Oil and a moving armature fill the rear of a valve solenoid, and this tube must contain the oil while passing the coil's flux to the armature. Its front end is laser-welded to a non-magnetic ring of 18 mm bore and 21.9 mm outside, on a cone 1.5 mm long; from the cone's inner tip, guide rings of 17.94 mm on the 17.6 mm armature travel between 1.3 and 30.3 mm, the case's steel rear wall surrounds the tube with a 22 mm bore from 16.3 to 27.3 mm, an O-ring in the rear cover seals on it from there to 30 mm, and the cover's socket ends at 33.3 mm. Ahead of the rear wall a bobbin of 22.1 mm bore fits over it. Pressure is normally low but reaches 210 bar if the drain is misconnected; 3,000 tubes a year.

Flux has to cross the wall from the case to the armature, so the tube is magnetic S235. A stainless tube would add 1.95 mm of gap on every side. The steel also welds well, and the part is turned from tube.

The outside is 21.9 mm, 0.05 mm a side from the case, and the bore 18 mm. The wall between them bears 210 bar with a hoop stress of 21 x (10.95² + 9²) / (10.95² - 9²) = 108 MPa.

The tube is 32.8 mm long and ends 0.5 mm short of its socket's floor. Its rear end is therefore free, and oil pushes on it with 122 mm² x 21 MPa = 2.6 kN, which presses the weld together.

The outside tapers over the last 1.5 mm to lead the tube into the O-ring. There the pressure is equal inside and out. The front cone places the weld through the full wall.

CAD program (OpenSCAD, mm):

```openscad
// Pole tube. z counts back from the case's front face; the cone's inner tip is at z = 28.2.

$fn = 96;

EDGE = 0.5;
TUBE_D = 22;
TUBE_BORE = 18;
TUBE_PLAY = 0.1;
TUBE_TO = 61;
POLE_FACE = 19;
POLE_RIM = 3.2;  // rim of the pole in front, which ends where the non-magnetic ring's bore begins
RIM_TIP = 0.3;
RIM_FOOT = 0.2;
SCARF = 1.5;
POLE_GAP = 6;
RIM_END = POLE_FACE + POLE_RIM;
TUBE_FROM = RIM_END + POLE_GAP;

// Outline of a coned seam of the gap ring, from its tip to the outside.
function scarf(tip) =
    let (r = (TUBE_D - TUBE_PLAY) / 2, foot = tip + SCARF)
    [[TUBE_BORE / 2 + RIM_TIP, tip], [r - RIM_FOOT, foot], [r, foot]];

TUBE_IN = [
    [TUBE_BORE / 2 + EDGE, TUBE_TO],
    [TUBE_BORE / 2, TUBE_TO - EDGE],
    [TUBE_BORE / 2, TUBE_FROM]
];
TUBE_OUT = concat(scarf(TUBE_FROM), [
    [(TUBE_D - TUBE_PLAY) / 2, TUBE_TO - 1.5],
    [TUBE_D / 2 - 0.6, TUBE_TO]
]);

rotate_extrude()
    polygon(concat(TUBE_OUT, TUBE_IN));
```
